- Splits and cools the arc as a fuse blade leaves its jaw at 160 A, 690 V AC. Three lie one above another over each upper contact.
- Datum: the chute's back wall and the blade's middle plane.
- The blade is 6 mm thick and passes at right angles to the plates. Where it passes the plates, its tip comes to 11.7 mm from the back wall.
- The chute is plastic and 21 mm deep from its open front to the back wall. Side grooves, 1.15 mm high and 21.2 mm apart at their bottoms, hold the plates at a pitch of 4.5 mm.
- Plates go in from the open front and must then stay put through arcing and transport, with no further part to hold them.
- 180,000 a year.

An arc is drawn toward steel and into a narrowing gap, so the plate is magnetic mild steel with a notch that tapers. The notch is 8 mm wide where the blade passes, 1 mm clear on each side. It keeps that width to 9 mm from the back wall, 2.7 mm beyond the blade's tip. From there it closes to 2 mm over a further 3.5 mm, which leads the arc off the blade and into the plate.

The plate is 1 mm thick, to slide in the 1.15 mm grooves, and 19 mm long, so it lies wholly inside the chute.

Three small barbs on each edge hold it. They widen it from 21 to 21.7 mm in a 21.2 mm groove, so each side bites 0.25 mm into the plastic. Their ramps face the back wall: the plate pushes in easily and resists coming out.

One blanking stroke makes the whole outline, and zinc plating in a barrel follows.

The model, in FreeCAD:

```python
"""Arc plate. x = 0 is the blade's middle plane.
y = 0 is the edge toward the chute's open front; the back wall is at y = ARC_L."""

import FreeCAD as App
import Part
from FreeCAD import Vector

ARC_W = 21
ARC_L = 19
ARC_T = 1
ARC_BARB = 0.35
ARC_NOTCH = (8, 11)


def prism(points, start, end):
    """Extrudes a polygon from start to end."""
    corners = [Vector(x, y, start) for x, y in points]
    outline = Part.makePolygon(corners + corners[:1])
    return Part.Face(outline).extrude(Vector(0, 0, end - start))


def mirrored(half):
    return [(-x, y) for x, y in half[::-1]] + half


def arc_outline():
    x, (w, deep) = ARC_W / 2, ARC_NOTCH
    barbs = [point for y in (3, 8, 13) for point in ((x, y), (x + ARC_BARB, y), (x, y + 3))]
    return mirrored([(1, deep + 2.5), (w / 2, deep - 1), (w / 2, 0), (x, 0), *barbs, (x, ARC_L)])


plate = prism(arc_outline(), 0, ARC_T)

result = plate
Part.show(result)
```
